Design the mount for a robot's lift gearmotor. The motor drives a toothed belt below, and the mount must shift to tension it. Measure from the output shaft, with the robot's nose as "ahead".

- Reducer: stands on top; pilot 60 mm, four M6 on an 80 mm circle, its square turned 15° clockwise from above.
- The motor leaves to the robot's right and covers the area beside and behind the shaft there, so no key gets in.
- Deck: 8 mm steel, lying only ahead of the shaft, with a notch 84 wide and 46 deep round it.
- Belt: pulls rearward with up to 1 kN, 24 mm below the deck's top.
- Travel: at least 3 mm each way, fore and aft.
- A tensioning lug with a tab 30 x 5 mm is welded in 71 mm ahead.
- 2,000 a year.

All the support lies on one side of the shaft, so the plate is a short cantilever: 150 mm wide, bolted ahead of the shaft and reaching 44 mm behind it. I laser-cut it from 6 mm S355, which also welds to the lug.

Belt pull times the 27 mm to the plate's middle is 27 N m. Across the 60.3 mm pilot hole 90 mm of width remain, so the stress is about 50 MPa.

Four 6.6 mm slots run fore and aft with 3.7 mm of travel each way. Two sit on the left, 16 and 60 mm ahead. On the right the motor hides the nearer place, so both screws there sit 60 mm ahead, at 30 and 62 mm out.

The reducer's holes are turned by 15° with it. A 30.2 x 5.2 slot takes the lug's tab, in line with the shaft, so the tensioning screw pulls straight. The rear corners are cut back.

CAD program (build123d, mm):

```python
"""Motor plate."""

import math
from build123d import *

PLATE_T = 5
PLAY = 0.2
TAB = 30
MOTOR_PLATE_T = 6
MOTOR_PLATE_BOLTS = [(62, -16), (62, -60), (-30, -60), (-62, -60)]
LIFT_TURN = -15  # the reducer's turn, clockwise from above
JACK_LUG = -71
CLEAR = {3: 3.4, 4: 4.5, 5: 5.5, 6: 6.6, 8: 9}
CENTRE = [(0, 0)]


def polar(radius, angle, about=(0, 0)):
    return about[0] + radius * math.cos(math.radians(angle)), about[1] + radius * math.sin(math.radians(angle))


def ring(radius, count, start=0, about=(0, 0)):
    return [polar(radius, start + 360 * k / count, about) for k in range(count)]


LIFT_PILOT = 60
LIFT_BOLTS = ring(40, 4, 45)


def rounds(points, d, z0, z1, mode=Mode.ADD, plane=Plane.XY):
    with Locations(*[plane.location * Pos(x, y, (z0 + z1) / 2) for x, y in points]):
        Cylinder(d / 2, abs(z1 - z0), mode=mode)


def holes(points, d, z0, z1, plane=Plane.XY):
    rounds(points, d, z0, z1, Mode.SUBTRACT, plane)


def long_holes(points, wide, travel, z0, z1, turn=0):
    with BuildSketch(Plane.XY.offset(z0)) as shapes, Locations(*points):
        SlotCenterToCenter(travel, wide, turn)
    extrude(shapes.sketch, z1 - z0, mode=Mode.SUBTRACT)


def outline(points):
    """A face from corners (x, y), or (x, y, radius) where they are rounded."""
    area = sum(a[0] * b[1] - b[0] * a[1] for a, b in zip(points, [*points[1:], points[0]]))
    with BuildSketch() as face:
        Polygon(*[p[:2] for p in points[::1 if area > 0 else -1]], align=None)
        for x, y, radius in (p for p in points if len(p) == 3):
            fillet(face.vertices().sort_by_distance((x, y, 0))[0], radius)
    return face.sketch


def prism(points, z0, z1, mode=Mode.ADD, plane=Plane.XY):
    extrude(plane.offset(z0) * outline(points), z1 - z0, dir=plane.z_dir, mode=mode)


def slots(points, along_x, z0, z1, play=PLAY, long=TAB):
    size = (long + PLAY, PLATE_T + play)[::1 if along_x else -1]
    with Locations(*[(x, y, (z0 + z1) / 2) for x, y in points]):
        Box(*size, z1 - z0, mode=Mode.SUBTRACT)


with BuildPart() as plate:
    prism([(-75, -80, 6), (75, -80, 6), (75, 0, 6), (42, 44, 10), (-42, 44, 10), (-75, 0, 6)], 0, MOTOR_PLATE_T)
    holes(CENTRE, LIFT_PILOT + 0.3, 0, MOTOR_PLATE_T)
    holes(LIFT_BOLTS, CLEAR[6], 0, MOTOR_PLATE_T, Plane.XY.rotated((0, 0, LIFT_TURN)))
    long_holes(MOTOR_PLATE_BOLTS, CLEAR[6], 7.4, 0, MOTOR_PLATE_T, 90)  # the belt is tensioned in these
    slots([(0, JACK_LUG)], True, 0, MOTOR_PLATE_T)

result = plate.part
```
